This part takes the thrust of two upright ribs behind the end wall of a battery case, and passes it to the frame's tension members.

Datum: middle of the wall's rear face, at the level of the ribs' tops. The ribs end there, 101 mm to either side, and reach 28 mm back. The wall is 2.5 mm steel sheet, unbroken for 22 mm above this level, and can be joined to the part. In front of it a divider is welded on at the middle, and a side rail begins 186 mm out on each side. These three hold the pull. The case's side walls are at 218.5 mm. Square corner posts stand in the way: their inner faces are at 178.5 mm and their front faces 10.4 mm back. The rear wall is 50 mm back.

Each rib pushes rearward with 4 kN, permanently. Indoors. Make 3,000 a year.

The thrust is horizontal, so the part is a plate lying flat, with its width resisting the bending. It runs from side wall to side wall, 437 mm, and rests on the whole 28 mm depth of both ribs.

It is one piece across the divider, which makes it a beam over three supports. With spans of about 190 mm the moment is 3/16 × 4,000 × 190 = 143 N m. A strip 28 × 5 mm has 653 mm³; welded along the wall, it gains the 22 mm of sheet above as a flange and reaches about 1,000 mm³. That gives 143 MPa, and S235 is enough.

The corner posts would block full-depth ends. I notch both ends from 178 mm outward, which leaves 9.9 mm of depth and 0.5 mm of play to the posts. There the moment has almost run out. The notches have 3 mm inner corners.

A laser cuts the outline from 5 mm plate, and no other step is needed.

The part in CadQuery (millimetres):

```python
"""Abutment beam. Lies on both ribs and hands their thrust to the divider and the upper rails. Its ends pass the corner posts."""

import cadquery as cq

SIDES = (-1, 1)
THIN = 1.5
THICK = 2.5
PLATE_T = 5
WIDTH = 440
LENGTH = 735
WALL_X = WIDTH / 2 - THIN  # inner face of a side wall
TUBE_W = 40
TUBE_R = 3
CORNERS = [(s * (WALL_X - TUBE_W / 2), LENGTH - THIN - TUBE_W / 2) for s in SIDES]
CELL_T = 71.7
CELLS = 8
END_LINER = 3
PAD_GAP = 2
CELL_PITCH = CELL_T + PAD_GAP
ROW_L = CELLS * CELL_PITCH - PAD_GAP
BAY_FRONT = 87
BAY_L = ROW_L + 2 * END_LINER
BAY_REAR = BAY_FRONT + BAY_L
RIB_DEPTH = 28
CUTOUT_PLAY = 1

x, y = CORNERS[1]
cutouts = (
    cq.Workplane("XY")
    .pushPoints([(s * (x + TUBE_W / 2), y - BAY_REAR - THICK) for s in SIDES])
    .rect(2 * TUBE_W + CUTOUT_PLAY, TUBE_W + CUTOUT_PLAY)
    .extrude(PLATE_T)
    .edges("|Z")
    .fillet(TUBE_R)
)
beam = (
    cq.Workplane("XY")
    .box(2 * WALL_X, RIB_DEPTH, PLATE_T, centered=(True, False, False))
    .cut(cutouts)
)

result = beam
```
